Fingers, sleeves and dust must stay out of the left hip drive of a walking exoskeleton. You design the outer half of its housing; the inner half exists. Datum: hip axis; x back, y up, z outward.

The halves meet at z −5 on a 108 mm circle joined to a neck with corners (86, 33), (86, 81), (−3, 81) rounded 72, (−55, 16) and (10, −18) rounded 14, and (53, 33) rounded 12. From 130° to 315° the inner half is open from z −26 up to the seam for the thigh, which swings past the cap at radius 55.5.

The motor is 86 across and ends at z 62, with eight M2.5 threads on an 80 circle, the first at 17°. Electronics reach z 67, leads radius 50.5. The hip arm leaves at x 86, y 45.7 to 76.3, z up to 11.3, with an M2.5 thread at x 80, y 61. A 9 mm cable enters beside it at y 41, z 3, and stays in place when the cap comes off. Loads are knocks only. Build 50 a year.

Fifty a year do not pay for a mould, so the cap is printed in PA12 and painted. Printing also allows the swept neck and the inner bosses in one piece.

The wall is 2.5 mm. The barrel ends at z 72, which leaves 2.5 mm over the electronics, and its inside radius of 51.5 clears the leads. The outer rim is rounded 22 so that it slides off door frames, and a 12 mm fillet blends neck and barrel.

Eight bosses of 7.5 mm stand on the motor's face, and the screw heads lie sunk in them. A ninth boss rests on the hip arm and steadies the neck. The arm's opening leaves 0.5 mm round it.

The cable's slot is 10 wide and open to the seam, so the cap lifts straight off without unplugging anything. The edge stands back 0.3 mm from the seam, because two painted prints never meet exactly.

Left bare, the 0.6 mm between the two edges and the gaps round arm and cable would let dust in. So a 1 mm strip of soft foam is glued on the cap's edge where the halves meet, and foam fills the gaps at arm and cable.

With its edge at the seam all the way round, the cap would leave the thigh's opening 21 mm high. Dust, fingers and sleeves would get in there, and the driven thigh could crush a finger against the opening's end. So along the opening the edge comes down to z −12, and stands 0.6 mm off the inner half at both ends; the foam strip runs on down these two gaps. The 14 mm that remain are the thigh's way, which no cap can close. Dust, fingers and sleeves still get in there, and the driven thigh can crush a finger against the opening's end.

The thigh's designer is therefore asked for a rigid ring round the hip axis, of radius 50.5 and from z −25 to −13. The ring turns with the thigh and fills the opening at every angle, but for 1 mm above and below. Felt 3 mm thick, glued inside the cap's edge and reaching 1 mm below it, rubs on the ring and stops the dust. The inner half's designer is asked for the same felt along the lower edge, and for upright strips of 2 mm felt at the opening's two ends, where ring and wall are 1 mm apart. The brake and encoder leads, which pass the ring's place at 47° and radius 49.5, have to move out to 53, where the neck leaves room; that is asked of the wiring's designer.

Without the ring nobody may wear the drive. With it, a recess 3.5 mm deep remains outside the ring, and the thigh could still nip skin at its ends. Try the opening with a test finger through the whole swing before anyone wears the drive.

The model, in build123d:

```python
"""Left hip cap."""

import functools
import math
from collections import namedtuple
from build123d import *

UP = (Align.CENTER, Align.CENTER, Align.MIN)
PX = (1, 0, 0)
PY = (0, 1, 0)
PZ = (0, 0, 1)


def at(x, y, z, way=PZ):
    """The place of a screw or hole: its z looks out of the work."""
    return Plane((x, y, z), x_dir=PY if abs(way[0]) > 0.99 else PX if way[0] == 0 else None, z_dir=way).location


def polar(radius, angle):
    return radius * math.cos(math.radians(angle)), radius * math.sin(math.radians(angle))


def circle_of(radius, count, z, start=0, way=PZ):
    return [at(*polar(radius, start + 360 * k / count), z, way) for k in range(count)]


HIP_RANGE = (-17, 103)
Thread = namedtuple("Thread", "pitch drill clear head high key")
THREAD = {2: Thread(0.4, 1.6, 2.4, 3.8, 2, 1.5), 2.5: Thread(0.45, 2.05, 2.9, 4.5, 2.5, 2), 3: Thread(0.5, 2.5, 3.4, 5.5, 3, 2.5), 4: Thread(0.7, 3.3, 4.5, 7, 4, 3),
          5: Thread(0.8, 4.2, 5.5, 8.5, 5, 4), 6: Thread(1, 5, 6.6, 10, 6, 5)}
CAN_TOP = 62
CAP_SCREW_R = 40
HIP_CLOCK = -sum(HIP_RANGE) / 2
HIP_TURN = HIP_CLOCK + 60
CAP_SCREWS = circle_of(CAP_SCREW_R, 8, CAN_TOP + 3)
POD_R, POD_Z, POD_CORNER, POD_WALL = 54, (-37, 72), 22, 2.5
BOSS_R, BOSS_Z, BOSS_CORNER = 38, -52, 9  # a boss on the inner half
HIP_SLOT, EDGE_Z = (130, 315), -12  # angles of the thigh's opening, and how far the cap's edge comes down along it; felt inside this edge rubs on the thigh's ring
HIP_SEAM = -5
SEAM = 0.3
NECK_END, NECK_Y, NECK_Z, NECK_CORNER, NECK_BLEND = 86, (33, 81), (-47, 16), 8, 12
HIP_LOOM = at(NECK_END, 41.1, 3, PX)
LOOM_D = 9
ARM_W = 22.6
ARM_H = 30.6
ARM_RISE = 61
NECK_SCREW = at(80, ARM_RISE, 14)


def outline(points, plane=Plane.XY):
    """A sketch through (x, y) or (x, y, corner radius)."""
    with BuildSketch(plane) as sketch:
        Polygon(*[p[:2] for p in points], align=None)
        for x, y, radius in (p for p in points if len(p) > 2):
            fillet(sketch.vertices().sort_by_distance((x, y, 0))[0], radius)
    return sketch.sketch


def block(x, y, z, mode=Mode.ADD):
    with Locations((min(x), min(y), min(z))):
        Box(abs(x[1] - x[0]), abs(y[1] - y[0]), abs(z[1] - z[0]), align=Align.MIN, mode=mode)


def rod(d, z, places=(Location(),), mode=Mode.ADD):
    with Locations(*places), Locations((0, 0, min(z))):
        Cylinder(d / 2, abs(z[1] - z[0]), align=UP, mode=mode)


def drill(places, d, depth=60, above=0):
    rod(d, (-depth, above), places, Mode.SUBTRACT)


def counterbore(places, size, depth=60, above=20):
    """A clearance hole, and room for the cap head above the face that it bears on."""
    drill(places, THREAD[size].clear, depth)
    drill(places, THREAD[size].head + 0.5, 0, above)


def slot(place, length, width, depth, above=0):
    """A slot along the place's x, of this length between its centres."""
    with BuildSketch(Plane(place).offset(above)) as sketch:
        SlotCenterToCenter(length, width)
    extrude(sketch.sketch, -depth - above, mode=Mode.SUBTRACT)


def turned_by(angle, places):
    return [Rot(0, 0, angle) * p for p in places]


def barrel(wall):
    with BuildPart() as body:
        revolve(outline([(0, POD_Z[0] + wall), (POD_R - wall, POD_Z[0] + wall, 8 - wall), (POD_R - wall, POD_Z[1] - wall, POD_CORNER - wall), (0, POD_Z[1] - wall)], Plane.XZ), Axis.Z)
    return body.part


def inner_boss(wall, rise):
    """A boss on the inner half, round where rise is 0; the cut at the edge takes it off this cap."""
    with BuildPart() as boss:
        with BuildSketch(Plane.XY.offset(BOSS_Z + wall)):
            if rise:
                with Locations((0, rise / 2)):
                    SlotCenterToCenter(rise, 2 * (BOSS_R - wall), rotation=90)
            else:
                Circle(BOSS_R - wall)
        extrude(amount=30)
        fillet(boss.edges().group_by(Axis.Z)[0], BOSS_CORNER - wall)
    return boss.part


def hip_neck(wall):
    low, high, end = NECK_Y[0] + wall, NECK_Y[1] - wall, NECK_END - wall
    with BuildPart() as neck:
        side = [(end, low), (end, high), (-3 + wall / 2, high, 72 - wall), (-55 + 1.4 * wall, 16, 14 - wall), (10, -18, 14), (53 - wall, low, 12 + wall)]
        extrude(outline(side, Plane.XY.offset(NECK_Z[0] + wall)), NECK_Z[1] - NECK_Z[0] - 2 * wall)
        fillet([e for face in neck.faces().filter_by(Plane.XY) for e in face.edges() if e.center().X < end - 0.1], NECK_CORNER - wall)
    return neck.part


def blended(first, second, radius):
    """Two bodies, with a fillet where they meet."""
    with BuildPart() as both:
        add([first, second])
        if radius:
            fillet([e for e in both.edges() if all(p.shell().distance_to(e @ t) < 1e-3 for p in (first, second) for t in (0.3, 0.7))], radius)
    return both.part


@functools.cache
def hip_pod(wall):
    with BuildPart() as pod:
        add(blended(barrel(wall), hip_neck(wall), 0 if wall else NECK_BLEND))
        add(inner_boss(wall, 0))
    return pod.part


def pod_half(pod, seam, side, screws, reach):
    """One half of a pod, with bosses that reach under its screws to what they go into."""
    with BuildPart() as half:
        add(pod(POD_WALL))
        for places, depth in zip(screws, reach):
            drill(places, 7.5, depth, 30)
    with BuildPart() as shell:
        add(pod(0))
        add(half.part, mode=Mode.SUBTRACT)
        split(bisect_by=Plane.XY.offset(seam + side * SEAM), keep=Keep.TOP if side > 0 else Keep.BOTTOM)
        for places in screws:
            counterbore(places, 2.5, 5, 30)
    return shell.part


def seam_edge():
    """Outside the thigh's opening the edge lies at the seam; a 1 mm foam strip goes on it."""
    gap = math.degrees(2 * SEAM / POD_R)  # between the low edge's ends and the inner half; the foam strip runs on down it
    start, end = HIP_SLOT[1] - gap, HIP_SLOT[0] + 360 + gap
    corners = [polar(140, start + (end - start) * k / 4) for k in range(5)]
    extrude(outline([(0, 0), *corners], Plane.XY.offset(EDGE_Z - 1)), HIP_SEAM + SEAM - EDGE_Z + 1, mode=Mode.SUBTRACT)


def hip_openings():
    block((NECK_END - 5, NECK_END + 1), (ARM_RISE - ARM_H / 2 - 0.5, ARM_RISE + ARM_H / 2 + 0.5), (-ARM_W / 2 - 1.2, ARM_W / 2 + 0.5), Mode.SUBTRACT)


@functools.cache
def make_left_hip_cap():
    with BuildPart() as cap:
        add(pod_half(hip_pod, EDGE_Z - SEAM, 1, [turned_by(HIP_TURN, CAP_SCREWS), [NECK_SCREW]], [3, NECK_SCREW.position.Z - ARM_W / 2]))
        seam_edge()
        hip_openings()
        slot(HIP_LOOM * Pos(0, -5, 0) * Rot(0, 0, 90), 10, LOOM_D + 1, 5, 1)  # open to the seam, so that the cap comes off the loom
    return cap.part


result = make_left_hip_cap()
```
